The magnetic head of a phone mount tilts on the end of its arm. Its closed shell can't take the hinge bolt from the side, so a separate piece must join the two. The datum is the hinge axis; "up" is toward the phone.

- Arm end: a knuckle 12.4 mm wide, 4 mm radius, in a U-shaped steel liner 0.4 mm thick whose web is 3.4 mm wide.
- Hinge bolt: M3, with 7 mm washers outside. Spring clamp: 357 N, which must reach the knuckle.
- The head's inner face is 8.3 mm up. Two bosses, 5 mm across and 2.6 mm long, hang from it, 13.3 mm to each side and 12 mm from the axis. Each takes a 2.2 mm thread-forming screw from below.
- Folded, the arm's 17.6 mm wide tube lies between the bosses.
- A tooth on the knuckle, 9 mm wide and 5.5 mm in radius, must stop the head at 130°. Allow 30 N at 50 mm.
- Hinge torque: 0.4 N m. Damp rooms; 200,000 a year.

Here a fork, two screw seats and a stop go into one moulding. PBT-GF30 keeps its size in damp air and holds a lasting clamp with little creep.

The cheeks leave 0.1 mm a side over knuckle and liner. They are only 1.8 mm thick under the washers, so the bolt can draw them shut and most of its force reaches the knuckle. Their roots are rounded by 0.8 mm, where this bending is greatest.

A 1.6 mm plate lies against the head's inner face and runs out to two cups, 7.6 mm across. The cups close over the bosses, which take the side loads, and the screws only pull through 1.4 mm floors. A gusset on each side ties cheek to cup, and its inner face stands 9.1 mm from the middle, clear of the folded tube.

A ledge 2.2 mm thick between the cheeks meets the knuckle's tooth. The liner's web lies between this ledge and a low rib, so it can't shift. Two slides form the cheeks' outsides and the bolt's holes.

The model, in build123d:

```python
"""Head bracket."""

from math import cos, radians, sin, tan
from build123d import *

DRAFT = 1.0
LUG_DRAFT = 0.55
LEAD_IN = 0.3
RIB = 1.0
PLAY = 0.1                      # a side, between moulded faces that run or slip together
FORK_PLAY = 0.1                 # a side, in the head hinge's fork, until the screw draws it shut
DECK_Z = 25.6
TAPPING_CLEAR = 2.4
HINGE_Y, HINGE_Z = 19, 31.4
M3_CLEAR = 3.2
ARM_LOW_ANGLE = -1.3            # the arm's angle from level when folded
ARM_SHORT = 38.7
KNUCKLE_R = 4
KNUCKLE_W = 12.4
KNUCKLE_DROP = 0.6              # the head hinge lies in front of the arm's middle, so that the head's rim swings further
HEAD_H = 14.7
FOLDED_GAP = 1.3
PIVOT_OFF = ARM_SHORT - HINGE_Y             # the head folds down level and in line with the base
PIVOT_IN = HINGE_Z + ARM_SHORT * sin(radians(ARM_LOW_ANGLE)) - KNUCKLE_DROP - DECK_Z - FOLDED_GAP
MAGNET_T = 1.5
FLUX_T = 0.5
GROOVE_PLAY = 0.2
GROOVE_FLOOR = HEAD_H - GROOVE_PLAY - MAGNET_T - FLUX_T
HEAD_FLOOR_T = 1.2
HEAD_CEILING = GROOVE_FLOOR - HEAD_FLOOR_T
FACE_RINGS = (3.5, 9.4, 15.4)
BOSS_D, BOSS_H, BOSS_ANGLE = 5, 2.6, 30     # the head's two bosses, which the bracket's cups close over
BOSS_X, BOSS_Y = FACE_RINGS[-1] * cos(radians(BOSS_ANGLE)), -FACE_RINGS[-1] * sin(radians(BOSS_ANGLE))
PLATE_T, PLATE_CORNER, PLATE_TAIL = 1.6, 1.5, 6
BRACKET_TOP = HEAD_CEILING - PIVOT_IN
PLATE_UNDER = BRACKET_TOP - PLATE_T
LINER_T = 0.4
LINER_W = 3.4
CHEEK_IN = KNUCKLE_W / 2 + LINER_T + FORK_PLAY
CHEEK_T, CHEEK_ROOT = 1.8, 0.8
CHEEK_OUT = CHEEK_IN + CHEEK_T
CUP_D, CUP_FLOOR = 7.6, 1.4
GUSSET_X, GUSSET_T, GUSSET_Z = 10.3, 1.2, 4.4
LEDGE_Y, LEDGE_T, LEDGE_Z = LINER_W / 2 + PLAY, 2.2, 3.8
DOWN = (Align.CENTER, Align.CENTER, Align.MAX)


def lean(height, angle=DRAFT):
    """How far a drafted wall leans over its height."""
    return height * tan(radians(angle))


# its origin is on the head hinge; the head is screwed to it from the open back
under, boss_y = PLATE_UNDER, BOSS_Y + PIVOT_OFF
cheek_top, side = KNUCKLE_R + lean(BRACKET_TOP), BOSS_X + CUP_D / 2 + LEAD_IN
with BuildPart() as bracket:
    with BuildSketch(Plane.XY.offset(under)) as plate:
        Polygon((0, -cheek_top - LEAD_IN), (GUSSET_X, -cheek_top - LEAD_IN), (GUSSET_X, cheek_top + LEAD_IN),
                (side, boss_y - CUP_D / 2), (side, boss_y + PLATE_TAIL), (0, boss_y + PLATE_TAIL), align=None)
        fillet(plate.vertices().group_by(Axis.X)[-1], PLATE_CORNER)
    extrude(amount=PLATE_T)
    # cheek, with rounded roots and a lead-in for the liner; it is thin under the bolt's washer, so that it draws shut
    with BuildPart(mode=Mode.PRIVATE) as cheek:
        with BuildSketch(Plane.XZ) as front:
            root, mouth = (CHEEK_IN - lean(under, LUG_DRAFT), under), 2 * LEAD_IN - KNUCKLE_R
            Polygon(root, (CHEEK_IN - lean(mouth, LUG_DRAFT), mouth), (CHEEK_IN + 2 * LEAD_IN, -KNUCKLE_R - 2 * LEAD_IN),
                    (CHEEK_OUT, -KNUCKLE_R - 2 * LEAD_IN), (CHEEK_OUT, GUSSET_Z), (GUSSET_X, GUSSET_Z), (GUSSET_X, BRACKET_TOP),
                    (0, BRACKET_TOP), (0, under), align=None)
            fillet([front.vertices().sort_by_distance((*corner, 0))[0] for corner in (root, (CHEEK_OUT, GUSSET_Z))], CHEEK_ROOT)
        extrude(amount=2 * KNUCKLE_R, both=True)
        with BuildSketch(Plane.YZ):
            with BuildLine():
                Polyline((-KNUCKLE_R, 0), (-cheek_top, BRACKET_TOP), (cheek_top, BRACKET_TOP), (KNUCKLE_R, 0))
                ThreePointArc((KNUCKLE_R, 0), (0, -KNUCKLE_R), (-KNUCKLE_R, 0))
            make_face()
        extrude(amount=2 * GUSSET_X, both=True, mode=Mode.INTERSECT)
    add(cheek.part)
    # gusset from the cheek to the cup, beside the folded sleeve
    with BuildSketch(Plane.XY.offset(under)), Locations((GUSSET_X, 0)):
        Rectangle(GUSSET_T, boss_y, align=(Align.MAX, Align.MIN))
    extrude(amount=GUSSET_Z - under, taper=DRAFT)
    # ledge that the knuckle's tooth meets; the liner's web lies between it and a low rib
    with Locations((0, LEDGE_Y, LEDGE_Z)):
        Box(CHEEK_IN + RIB, LEDGE_T, BRACKET_TOP - LEDGE_Z, align=Align.MIN)
    with Locations((0, -LEDGE_Y, under)):
        Box(CHEEK_IN + RIB, RIB, CHEEK_ROOT, align=(Align.MIN, Align.MAX, Align.MAX))
    # cup that sits on the head's boss
    with Locations((BOSS_X, boss_y, BRACKET_TOP)):
        Cone(CUP_D / 2 - lean(BOSS_H + CUP_FLOOR), CUP_D / 2, BOSS_H + CUP_FLOOR, align=DOWN)
        Cone(BOSS_D / 2 + PLAY / 2, BOSS_D / 2 + 2 * PLAY, BOSS_H, align=DOWN, mode=Mode.SUBTRACT)
        Hole(TAPPING_CLEAR / 2)
    mirror(about=Plane.YZ)
    Cylinder(M3_CLEAR / 2, 2 * CHEEK_OUT, rotation=(0, 90, 0), mode=Mode.SUBTRACT)

result = bracket.part
```
